- Joins the folded bellows of a toy accordion to its left-hand case, with an airtight seam all round.
- Datum: centre of the case's rim, z towards the bellows.
- The case's pocket is 195 x 95, R11.5 at the rim. Its sides lean in 1° and its floor is at z −15.
- A reed plate, 84 x 70 and centred on x 30, lies in the pocket with screw heads up to z −3.3. It must lift out past this part.
- The bellows' first ridge runs round an outline of 196.1 x 96.1, R12.55, and its flank reaches 11 inwards. The flank's underside is at z 0.5 along the straight walls, up to 28 from each corner, and at z 0.25 on the corner gussets. Corner covers come down to z 0 over the outer 4 mm.
- Pull between the two ends: 70 N.
- Quantity: 100,000 a year.

The underside of the bellows has three levels, so the glue face has three too: bare flange under the corner covers, a 0.25 mm land under the gussets and a 0.5 mm land under the walls. Each layer then rests on the frame, except where the ends of the covers step onto the walls and beside the tips of the gussets: there the glue has gaps of 0.25 to 0.5 mm to fill.

The part is injection moulded in ABS, parted at that face. It is 194.6 x 94.6 mm, which leaves 0.2 mm a side for glue. The 172.1 x 72.1 mm opening lets the reed plate out.

A 2 mm skirt reaches the pocket's floor. It sets the flange flush with the rim while the glue dries and makes the seam 15 mm deep. Its sides have the same 1° as the pocket, so the gap stays even.

Spread evenly, 70 N over 550 mm of skirt bends the 2 mm flange, 9.2 mm wide, to about 1.8 MPa. A one-sided pull is worse: the estimated limit for a lasting load is 59 N, still to be tested.

CAD program (FreeCAD, mm):

```python
"""Bass frame. Here z = 0 is the case's rim and z points into the case, away from the bellows."""

from math import radians, tan
import FreeCAD as App
import Part
from FreeCAD import Vector

WIDTH, DEPTH, CORNER = 200, 100, 14
WALL = 2.5
THIN = 2
DRAFT = 1
LEAN_IN = tan(radians(DRAFT))
RIDGE_R = 0.95
FLANK = 11
CLOTH = 0.25
TAPE_LEG = 4
COVER_L = 26
SEAM = tan(radians(22.5))
RIDGE_OUT = RIDGE_R + 2 * CLOTH
BELLOWS_W, BELLOWS_D, BELLOWS_R = WIDTH - 1 - 2 * RIDGE_OUT, DEPTH - 1 - 2 * RIDGE_OUT, CORNER - RIDGE_OUT  # along the axes of the ridges
GUSSET_TIP = COVER_L + (FLANK - TAPE_LEG) * (1 - SEAM) / 2  # along a wall, past the end of its valleys
FLANGE = 2
FRAME_PLAY = 0.2
GLUE_GAP = 0.1
BASS_H = 47
DECK = 29.5


def block(w, d, r, z0, z1):
    """Drafted block with corners of radius r, narrowing from z0 to z1."""
    h = abs(z1 - z0)
    lean = h * LEAN_IN
    x, y = w / 2, d / 2
    cx, cy = x - r, y - r  # axes of the corners

    along_x = Part.Face(Part.makePolygon([
        Vector(-x, cy, 0), Vector(x, cy, 0), Vector(x - lean, cy, h), Vector(lean - x, cy, h), Vector(-x, cy, 0),
    ])).extrude(Vector(0, -2 * cy, 0))
    along_y = Part.Face(Part.makePolygon([
        Vector(-cx, -y, 0), Vector(-cx, y, 0), Vector(-cx, y - lean, h), Vector(-cx, lean - y, h), Vector(-cx, -y, 0),
    ])).extrude(Vector(2 * cx, 0, 0))

    corners = []
    for i, (px, py) in enumerate(((cx, cy), (-cx, cy), (-cx, -cy), (cx, -cy))):
        corner = Part.makeCone(r, r - lean, h, Vector(0, 0, 0), Vector(0, 0, 1), 90)
        corner.Placement = App.Placement(Vector(px, py, 0), App.Rotation(Vector(0, 0, 1), 90 * i))
        corners.append(corner)

    solid = along_x.multiFuse([along_y] + corners).removeSplitter()
    turn = 0 if z1 > z0 else 180
    solid.Placement = App.Placement(Vector(0, 0, z0), App.Rotation(Vector(1, 0, 0), turn))
    return solid


def straight_block(w, d, r, z0, z1):
    """Block with upright walls and corners of radius r, from z0 up to z1."""
    box = Part.makeBox(w, d, z1 - z0, Vector(-w / 2, -d / 2, z0))
    if r:
        upright = [e for e in box.Edges if abs(e.tangentAt(e.FirstParameter).z) > 0.9]
        box = box.makeFillet(r, upright)
    return box


def frame_flange(w, d, r):
    """The ring that the bellows are glued to, at z = 0, with lands for the gussets and the walls."""
    bare = TAPE_LEG + GLUE_GAP
    ring = block(w, d, r, 0, FLANGE).fuse(
        straight_block(BELLOWS_W - 2 * bare, BELLOWS_D - 2 * bare, BELLOWS_R - bare, -CLOTH, 0)
    )
    for inset, end in ((1, COVER_L + RIDGE_OUT + bare), (bare, GUSSET_TIP)):
        ring = ring.fuse(straight_block(BELLOWS_W - 2 * end, BELLOWS_D - 2 * inset, 0, -2 * CLOTH, 0))
        ring = ring.fuse(straight_block(BELLOWS_W - 2 * inset, BELLOWS_D - 2 * end, 0, -2 * CLOTH, 0))
    return ring.removeSplitter().cut(
        straight_block(BELLOWS_W - 2 * FLANK - 2, BELLOWS_D - 2 * FLANK - 2, 2, -2 * CLOTH, FLANGE)
    )


def skirt(w, d, r, top):
    return block(w, d, r, FLANGE, top).cut(
        block(w - 2 * THIN, d - 2 * THIN, r - THIN, top, FLANGE)
    )


inset, step = WALL + FRAME_PLAY, FLANGE * LEAN_IN
w, d, r = WIDTH - 2 * inset, DEPTH - 2 * inset, CORNER - inset

result = frame_flange(w, d, r).fuse(
    skirt(w - 2 * step, d - 2 * step, r - step, BASS_H - DECK - WALL)
).removeSplitter()
Part.show(result)
```
